Design the wall that carries one side of an arc chute in a 600 V breaker. Two walls and eight steel plates make a chute, and there are three chutes in a breaker, so 18,000 walls are needed a year.
- Heights count from the floor of a groove in the breaker's base, where the wall stands. The groove is 4 mm deep, 24.8 mm long and 1.5 mm wide at its mouth.
- A rib of the cover comes down to 56 mm and keeps the chute in place.
- The plates are 1.5 mm thick. The lowest has its underside at 12.5 mm, and the others follow at 3.2 mm pitch.
- Each plate has a tab 8 mm wide, centred on the groove's length. It stands out 2.2 mm and is upset behind the wall.
- The plates must stay insulated from each other at faults up to 14 kA.

A conducting wall would join the eight plates and undo the splitting of the arc. Vulcanised fibre insulates and is tough enough to have metal tabs staked against it. The wall is flat, so a progressive die makes it from strip: it pierces every other slot, then the four between them, and then blanks the outline. A steel-rule die would be cheaper, but it holds only about 0.25 mm and has no room for its rules round such narrow slots. 18,000 walls a year pay for the hardened tool.

The sheet is 1 mm thick. It drops easily into the 1.5 mm groove and leaves 1.2 mm of each tab to be upset. At 24 mm long it has 0.8 mm of play in the groove's mouth, and at 55.8 mm high it ends 0.2 mm under the cover's rib.

The slots are 8.1 x 1.6 mm, 0.05 mm larger than the tab all round. They are closed, so each plate is held in height and lengthwise. Between them 1.6 mm of fibre remains, more than the sheet's thickness. The slots sit in the middle of the length, so one piece serves either side of the chute.

The model, in CadQuery:

```python
"""Chute side. y is the height above the breaker's back, and the groove's floor is at y = 6."""

import cadquery as cq

T = 1.5
SEAM = 62
PAD = 10
ARC_PLATES = [18.5 + 3.2 * i for i in range(8)]

slots = (
    cq.Workplane("XY")
    .pushPoints([(0, z + T / 2) for z in ARC_PLATES])
    .rect(8.1, T + 0.1)
    .extrude(1, both=True)
)

result = (
    cq.Workplane("XY")
    .box(24, SEAM - 0.2 - (PAD - 4), 1, centered=(True, False, True))
    .translate((0, PAD - 4, 0))
    .edges("|Z")
    .fillet(1)
    .cut(slots)
)
```
